A spring-loaded roller drives a telescope's declination rim from the end of a 5 mm steel arm, and this part anchors the arm's tail to a beam. The beam is a 76 mm box tube with a 5 mm wall and a 68 mm flat. The arm's underside lies 12 mm above it, and its tail is 50 mm wide. From the middle of the tail, two M8 x 16 bolts stand at 28 mm either way along the arm, and two 6 mm dowels at (-14, -17) and (14, 17). Spring and roller together lift the tail with about 400 N and tip it with 36 N m. The roller must stay parallel to its rim once it has been set. Five a year, outdoors.

The beam's 5 mm wall is thin for M8 threads, so a pad is welded on to carry them. It is laser-cut S235, 90 x 50 x 12 mm: as wide as the arm's tail, with 9 mm of flat beam left on each side for the weld.

The tipping load hangs mostly on the bolt nearer the roller, with roughly 700 N, which is little for M8. The bolts enter 11 mm of the 12 mm thread, so they do not touch the beam.

Welding pulls the pad out of true. It is cut 3 mm too thick, and faced and tapped in the welded frame. The first 2 to 4 mm of a tap cut no full thread, so tap drill and tap run on through the beam's wall: stopped at the beam, they would leave the bolts jammed with their heads off the arm. The dowel holes come last: they are drilled and reamed through arm and pad together once the roller runs parallel, and so keep that setting.

CAD program (CadQuery, mm):

```python
"""Arm pad."""

import cadquery as cq

PLATE_BREAK = 0.4
DRIVEN = 0.03  # the interference of a dowel in its reamed hole

BOLT = 8
DOWEL = 6
LEAF_PAD_T = 12
LEAF_PAD = (90, 50)
LEAF_PAD_R = 2
LEAF_BOLTS = [(-28, 0), (28, 0)]
LEAF_DOWELS = [(-14, -17), (14, 17)]

result = (
    cq.Workplane("XY")
    .box(*LEAF_PAD, LEAF_PAD_T, centered=(True, True, False))
    .edges("|Z")
    .fillet(LEAF_PAD_R)
    .faces(">Z")
    .edges()
    .chamfer(PLATE_BREAK)
    .faces(">Z")
    .workplane(origin=(0, 0, LEAF_PAD_T))
    .pushPoints(LEAF_BOLTS)
    .hole(BOLT)
    .faces(">Z")
    .workplane(origin=(0, 0, LEAF_PAD_T))
    .pushPoints(LEAF_DOWELS)
    .hole(DOWEL - DRIVEN)
)
```
